Three short bevel-gear shafts in a robot's wrist each need a bearing housing that goes in and out as a unit. One design has to serve all three, so 18 a year.

Measure along the shaft from the point where the gears' axes meet. The wrist's castings have a face at 80 mm with a 94 mm bore, which runs through a wall of 15 or 20 mm into a wider hollow, and six M6 threads on a 109 mm circle. The gear's collar ends at 61.5 mm, its 25 mm hub runs on to 66 and bears on the inner ring there, and the next hub begins at 112. The shaft has 17 mm journals on both sides of a thicker middle, which runs from 76 to 102 mm. Use sealed ball bearings of 17 × 35 × 10 mm, outside those shoulders.

At one place the housing's outer end also carries the couch's pitch axis, in a 50 × 80 × 16 mm bearing from 96 to 112 mm. Its load reaches 15 kN. The gears run in grease.

Gear contact depends on how well the two bearing seats line up, so both are ground in one setting in a single turned piece. C45 bar is strong enough and grinds well.

The housing runs from 62 to 112 mm, filling the space between gear and hub. Inside, a 30 mm bore from 76 to 102 leaves a shoulder behind each outer ring, level with the shaft's own behind the inner rings. The seats are 34.99 mm, a light press. A grinding wheel cannot leave a square corner, and the rings' edges clear a radius of only 0.3 mm, so each seat has a relief groove at its shoulder, 2 mm wide and 0.2 mm deep. At least 7.5 mm of each ring's 10 mm still bears on its seat.

Outside, a 93.94 mm spigot centres the part and takes the side load. A 124 mm flange, 8 mm thick, takes the six screws. A 57 mm step then backs the large bearing on its 50.01 mm journal. That bearing's edge clears a radius of 1 mm, which is room for the wheel's own, so the journal has no groove. The 15 kN acts 16 mm from the flange's face, where a 57 mm section with a 30 mm bore sees 14 MPa. The journal stays idle at the other two places, which spares a second design.

The model, in CadQuery:

```python
"""Cartridge."""

import cadquery as cq

PILOT_PLAY = 0.06
CLEAR = {6: 6.6}
TIGHT = 0.01
BEARINGS = {"6003": (17, 35, 10, 39)}  # bore, outside, width, grams
CARTRIDGE = (62, 80, 88, 112)  # from the apex: inner end, seat, back of the flange, outer end
CARTRIDGE_D, CARTRIDGE_FLANGE, CARTRIDGE_PCD = 94, 124, 109


def stepped(steps, start, bore_steps, lead=0.5):
    """The profile of a turned piece from (diameter, length) steps outside and inside, with its end edges broken."""
    def side(rows, way):
        points, z = [], start
        for d, length in rows:
            points += [(d / 2, z), (d / 2, z + length)]
            z += length
        (r0, z0), (r1, z1) = points[0], points[-1]
        return [(r0 + way * lead, z0), (r0, z0 + lead), *points[1:-1], (r1, z1 - lead), (r1 + way * lead, z1)]

    return side(steps, -1) + side(bore_steps, 1)[::-1]


CARTRIDGE_SEAT = BEARINGS["6003"][1] - TIGHT
CARTRIDGE_RELIEF = (CARTRIDGE_SEAT + 0.4, 2)  # the groove at each seat's shoulder, where the grinding wheel runs out
CARTRIDGE_BORE = [(CARTRIDGE_SEAT, 12), CARTRIDGE_RELIEF, (30, 26), CARTRIDGE_RELIEF, (CARTRIDGE_SEAT, 8)]
CARTRIDGE_PROFILE = stepped([(CARTRIDGE_D - PILOT_PLAY, 18), (CARTRIDGE_FLANGE, 8), (57, 8), (50 + TIGHT, 16)], CARTRIDGE[0], CARTRIDGE_BORE)

part = cq.Workplane("XZ").polyline(CARTRIDGE_PROFILE).close().revolve(360, (0, 0, 0), (0, 1, 0))

cuts = (
    cq.Workplane("XY", origin=(0, 0, CARTRIDGE[2]))
    .polarArray(CARTRIDGE_PCD / 2, 30, 360, 6)
    .circle(CLEAR[6] / 2)
    .extrude(-8)
)

result = part.cut(cuts)
```
